One of two side plates that form the spine of a grab's jaw. Positions are from the pivot axis, x outward and z up, with the jaw shut.

- Pivot: a 45 mm tube at (0, 0), welded through both plates.
- Cylinder pin: at (129, -302), in collars with 30 mm pilots. The pair takes 41 kN there.
- Scoop plate: its back is an arc of R250 about (-169, -287), from 28° above horizontal to 75° below, with straight tangents of 124 mm at the top and 71 mm at the tip. From 60° below, a 10 mm plate lies on it.
- Cylinder: runs between the plates to a pin at (62, 74). Spacers of 35 mm diameter round that pin lie in this part's plane. The jaw opens by 63°.
- A flat guard 206 mm long rests on the outer edge, over the cylinder.
- Head: a fixed 12 mm plate reaches out to x = -17, from z = -51 to -39, across this part's plane. The jaw must swing clear of it.
- Tip load: 6 kN outward. Mud and stones. 1,200 a year.

The main loads lie in the plate's own plane, so a flat profile is enough: 6 mm S355, laser-cut, the same piece for left and right. At the cylinder pin each rib bears 20,500 / (30 × 6) = 114 MPa.

The inner edge copies the scoop's back, then steps out by 10 mm for the tip plate and laps 20 mm along its straight part. The outer edge bulges to R310, which gives the rib depth round the cylinder pin, where the bending is greatest. Above that a straight seat takes the guard.

Between guard and pivot the edge dips in an R40 scoop. When the jaw is fully open, this scoop lies almost concentric with the upper cylinder pin and clears its spacers by about 20 mm. Without it the rib would strike them and stop the jaw early.

Round the pivot tube the rib ends in a boss of R30.

CAD program (CadQuery, mm):

```python
"""Rib. Side of the jaw's spine: from the pivot, round the cylinder and along the shell (the scoop plate) to the tip.

Drawn flat: x runs outward from the grab's centre line, so the pivot axis is at x = 180, and y is the brief's z."""

import cadquery as cq
from math import cos, radians, sin, sqrt

PIVOT = (180, 0)
LOWER_PIN = (309, -302)
PLATE = 6
CUT_PLAY = 0.3  # of the pivot tube and the collar's pilot in their laser-cut holes, on diameter
SHELL_CENTRE = (11, -287)
SHELL_R = 250
NECK_ANGLE = 28
POINT_ANGLE = -75
NECK_LEN = 124
BACK_CENTRE, BACK_R = (77, -241), 310
BOSS_R, BOSS_FROM, BOSS_TO, THROAT = 30, 32, 225, (170, -32)
SCOOP, SCOOP_R, RIB_LAP = (258, -68), 40, 20
GUARD_TOP = (357, -44)
GUARD_LEN = 206
GUARD_LEAN = 9
TIP_T, TIP_ANGLE = 10, -60
TUBE_D = 45
PIN_D = 20
LOWER_COLLAR = (36, 8, 30, 18, PIN_D)


def polar(centre, radius, angle):
    """The point so far from centre, at that angle."""
    return (centre[0] + radius * cos(radians(angle)), centre[1] + radius * sin(radians(angle)))


def corner(near):
    """Selects the plate's upright edge that lies at a point."""
    return cq.selectors.NearestToPointSelector((*near, PLATE / 2))


def on_shell(angle, out=0, run=0):
    """A point off the shell's outer face at that angle, and so far on along the tangent toward the tip."""
    return polar(polar(SHELL_CENTRE, SHELL_R + out, angle), run, angle - 90)


GUARD_SEAT = polar(GUARD_TOP, -PLATE, GUARD_LEAN)


def reach(start, angle, centre, radius):
    """How far a line from start, at that angle, runs until it leaves a circle."""
    x, z = centre[0] - start[0], centre[1] - start[1]
    along = x * cos(radians(angle)) + z * sin(radians(angle))
    return along + sqrt(radius**2 - x**2 - z**2 + along**2)


lap = on_shell(POINT_ANGLE, TIP_T, RIB_LAP)
toe = polar(lap, reach(lap, POINT_ANGLE, BACK_CENTRE, BACK_R), POINT_ANGLE)
seat_end = polar(GUARD_SEAT, GUARD_LEN, GUARD_LEAN - 90)
heel = polar(seat_end, reach(seat_end, GUARD_LEAN, BACK_CENTRE, BACK_R), GUARD_LEAN)
rib = (
    cq.Workplane("XY")
    .moveTo(*polar(PIVOT, BOSS_R, BOSS_FROM))
    .threePointArc(polar(PIVOT, BOSS_R, (BOSS_FROM + BOSS_TO) / 2), polar(PIVOT, BOSS_R, BOSS_TO))
    .lineTo(*THROAT)
    .lineTo(*on_shell(NECK_ANGLE, 0, -NECK_LEN))
    .lineTo(*on_shell(NECK_ANGLE))
    .threePointArc(on_shell((NECK_ANGLE + TIP_ANGLE) / 2), on_shell(TIP_ANGLE))
    .lineTo(*on_shell(TIP_ANGLE, TIP_T))
    .threePointArc(on_shell((TIP_ANGLE + POINT_ANGLE) / 2, TIP_T), on_shell(POINT_ANGLE, TIP_T))
    .lineTo(*lap)
    .lineTo(*toe)
    .radiusArc(heel, -BACK_R)
    .lineTo(*seat_end)
    .lineTo(*GUARD_SEAT)
    .lineTo(*SCOOP)
    .close()
    .extrude(PLATE)
)
rib = rib.edges("|Z").edges(corner(SCOOP)).fillet(SCOOP_R)
rib = rib.edges("|Z").edges(corner(THROAT)).fillet(BOSS_R)
for centre, d in ((PIVOT, TUBE_D), (LOWER_PIN, LOWER_COLLAR[2])):
    rib = rib.faces(">Z").workplane(origin=(*centre, PLATE)).hole(d + CUT_PLAY)

result = rib
```
